Inside a crawler's track the belt's teeth slide on a plastic wear strip, and this piece backs the strip. It must hold the strip against up to 500 N of pressure and 100 N of drag along the belt, let it grow in the heat, and let a worn one be replaced. Sixty a year.

Lengths run from the idler's axle, heights from the track's axis toward the wall. The side plate, whose inner face is 24 mm from the track's middle, has 3.4 mm holes at 70, 115, 160, 205 and 250, all at height 18. The strip's back lies at height 21. A motor tube of 46 mm diameter fills the middle of the track. An end plug fills its width from 74 to 86, but for rebates at the side plates, which are open from 17.8 mm off the middle outward and from height 14.8 toward the wall. The motor's flange shuts the track from 264 on. The room is wet and gritty.

The room between tube and strip settles the section. A bar 6 mm wide and 6 high, with its face at height 21, has its inner corner at 18 and 15 mm from the track's middle. That is 23.4 from the centre, 0.4 clear of the tube, and it leaves 0.2 in the end plug's rebate.

The bar runs from 54 to 263 mm, 1 short of the motor's flange. I laser-cut its profile from 6 mm stainless 304, which won't rust against the wet strip, and tap five M3 holes to suit the side plate.

Holding the strip takes two shapes, both in the profile. Near the sprocket end a dovetail groove, 3.2 mm deep, takes the drag and fixes the strip lengthwise. With sharp lips its mouth would be 8.6 wide; rounded to 1.3, they stand 12.3 apart, and the groove widens behind them to 13.9. At the idler end the bar thins to a tongue 3 mm high, which the strip can hook over and slide along as it grows. The strip goes in sideways, so it needs no screws of its own.

The part in CadQuery (millimetres):

```python
"""Skid. Backs a wear strip.

x runs from the idler's axle to the sprocket, y from the track's axis away from the wall (height 21 is y = -21), z through the bar's thickness.
"""

import cadquery as cq

STRIP_BACK = 21
SKID_SPAN, SKID_T, SKID_H, SKID_SCREW_Y = (54, 263), 6, 6, [70 + 45 * k for k in range(5)]
DOVETAIL_Y = 228
DOVETAIL = (8, 3)
TONGUE = (6, 3)
STRIP_PLAY = 0.2
SKID_Z = SKID_H / 2 - STRIP_BACK


def strip_seat(play):
    """The line on which a wear strip lies against its skid, from the tongue at the idler's end to the dovetail."""
    neck, height, root = DOVETAIL[0] / 2 + 1.5 * play, DOVETAIL[1] + play, SKID_SPAN[0] + TONGUE[0]
    dovetail = [(-neck, 0, 1.3), (-neck - height, height, 0.4), (neck + height, height, 0.4), (neck, 0, 1.3)]
    return [
        (root, SKID_H - TONGUE[1] - STRIP_BACK, 0),
        (root + TONGUE[0], -STRIP_BACK, 4),
        *((DOVETAIL_Y + y, z - STRIP_BACK, r) for y, z, r in dovetail),
    ]


(start, end), top = SKID_SPAN, SKID_H - STRIP_BACK
# (x, y, radius) of each corner
corners = [
    (start, top, 1),
    (start, top - TONGUE[1], 1),
    *strip_seat(STRIP_PLAY),
    (end, -STRIP_BACK, 1),
    (end, top, 1),
]

skid = cq.Workplane("XY").polyline([(x, y) for x, y, _ in corners]).close().extrude(SKID_T)
for x, y, radius in corners:
    if radius:
        corner = cq.selectors.NearestToPointSelector((x, y, SKID_T / 2))
        skid = skid.edges("|Z").edges(corner).fillet(radius)

skid = (
    skid.faces(">Z")
    .workplane(origin=(0, 0, SKID_T))
    .pushPoints([(y, SKID_Z) for y in SKID_SCREW_Y])
    .hole(3)
)

result = skid
```
